- Sits at each end of the sleeve at a TV arm's elbow, the most heavily loaded joint of the mount.
- Sleeve: 16 mm bore, 19 mm outside, 75 mm long. Measure from its end face.
- Pin: 13.88 mm, hardened and greased. Under a heavy screen it leans in the sleeve by about half a degree.
- The next steel sleeve, also 19 mm outside, starts 1.5 mm beyond the end face and turns against whatever fills that gap, with up to 950 N.
- The screen puts a moment of 162 N m on the pair of bushes.
- Hand-moved, indoors.
- Two in each mount, so 60,000 a year.

The moment becomes a pair of side forces, so length helps little once the two bushes draw closer. At 20 mm long their middles are 55 mm apart and each takes 2.95 kN, about 11 MPa on the pin. Acetal bears that, and moulding gives the bearing and its 1.5 mm thrust flange in one piece.

A straight bore would carry a leaning pin on its edge. This one is 14.08 mm at the inner end and opens by half a degree toward the flange, to 14.46 mm, so that the loaded pin lies along its whole length.

The flange is 19 mm across, like both sleeves. It presses on the ring outside the 16 mm bore, where 950 N makes about 12 MPa. Two barbed rings, 0.15 mm proud of the body, are crushed in the sleeve and hold the bush until the elbow is closed.

The model, in FreeCAD:

```python
"""Elbow bush."""

import FreeCAD as App
import Part
from FreeCAD import Vector
from math import radians, tan

SLEEVE_D = 19
ELBOW_HOLE, ELBOW_BORE, ELBOW_BUSH_L, ELBOW_FLANGE = 14, 16, 20, 1.5  # the bushes bear 11 MPa at the rated load
ELBOW_D = ELBOW_HOLE - 0.12  # with the elbow square, the pin is bent by 90 N m; it folds at 420
pin = ELBOW_D
sleeve = ELBOW_BORE
length = ELBOW_BUSH_L
flange = ELBOW_FLANGE
draft = 0.5

seat, bore = (sleeve + 0.04) / 2, (pin + 0.2) / 2
mouth = bore + (length + flange) * tan(radians(draft))
rings = [corner for z in (-9, -5) for corner in ((seat, z), (seat + 0.15, z + 0.5), (seat, z + 0.6))]
profile = [(mouth, flange), (bore, -length), (seat - 0.2, -length), (seat, 0.6 - length), *rings,
           (seat, 0), (SLEEVE_D / 2, 0), (SLEEVE_D / 2, flange), (mouth, flange)]
section = Part.Face(Part.makePolygon([Vector(r, 0, z) for r, z in profile]))
bush = section.revolve(Vector(0, 0, 0), Vector(0, 0, 1), 360)

result = bush
Part.show(result)
```
